Inspectors check a welded fixture by putting an 8 mm measuring pin into fixed points on it. Each point needs a hard, exact hole.
- Datum: the top face of a mild steel boss, 24 mm in diameter and 30 mm high, with a reamed 12 mm hole right through.
- The part must sit flush with that face and stay put without glue or screws.
- Between checks a plug closes the hole. Its stem is 7.9 mm in diameter and 10 mm long, and carries a rubber ring about 8.6 mm across, 6 mm below the face. The ring must slip in without being cut.
- Loads are those of a hand. Wear from the pin and a lasting size matter most.
- Twenty a year.

The hole must keep its size under a steel pin, so the bush is turned from 16MnCr5, case-hardened, and ground inside and out.

It is 12 mm long, which holds the plug's 10 mm stem. The outside is 12.03 mm in a 12 mm hole; that press fit alone keeps it in place. Its lower end tapers to 11 mm over the first millimetre, so it starts straight in the boss. Between the 8 mm bore and the outside there is a 2 mm wall.

The 0.03 mm of press presses the wall inward and closes the bore by up to 0.017 mm. A bore of 8.00 mm would end at about 7.98 mm, and the 8 mm pin wouldn't enter. So the bore is ground to 8.020 to 8.025 mm before pressing. The full press leaves 8.003 to 8.008 mm, and the pin enters; a lighter press leaves the bore wider, but never over 8.025 mm.

At the mouth the bore opens at 20° a side over 2 mm, to about 9.5 mm. The ring of 8.6 mm enters that cone freely and is squeezed gradually, where a sharp edge would shave it. Below the cone 10 mm of true bore is left to guide the measuring pin.

The model, in build123d:

```python
"""Datum bush. Its lower end is z = 0; its mouth, z = 12, lies flush with the boss's top face."""

from math import radians, tan
from build123d import *

DATUM_BUSH = (8.02, 12, 12)  # the bore before pressing, ground to 8.020 to 8.025: the press closes it by up to 0.017
BUSH_LEAD, BUSH_LEAD_ANGLE = 2, 20  # the plug's ring slips in over it


def outline(points, radius=0, on=Plane.XY):
    """A closed outline; if a radius is given, its corners are rounded, but for those on x = 0."""
    with BuildSketch(on) as sketch:
        area = sum(a[0] * b[1] - a[1] * b[0] for a, b in zip(points, points[1:] + points[:1]))
        Polygon(*(points if area > 0 else points[::-1]), align=None)
        if radius:
            fillet([v for v in sketch.vertices() if abs(v.X) > 0.01], radius)
    return sketch.sketch


def turned(profile, mode=Mode.ADD):
    """A profile of (radius, z), turned about Z."""
    revolve(outline(profile, on=Plane.XZ), Axis.Z, mode=mode)


bore, outside, length = DATUM_BUSH
with BuildPart() as part:
    turned([(bore / 2, 0), (outside / 2 - 0.5, 0), (outside / 2 + 0.015, 1), (outside / 2 + 0.015, length),
            (bore / 2 + BUSH_LEAD * tan(radians(BUSH_LEAD_ANGLE)), length), (bore / 2, length - BUSH_LEAD)])

result = part.part
```
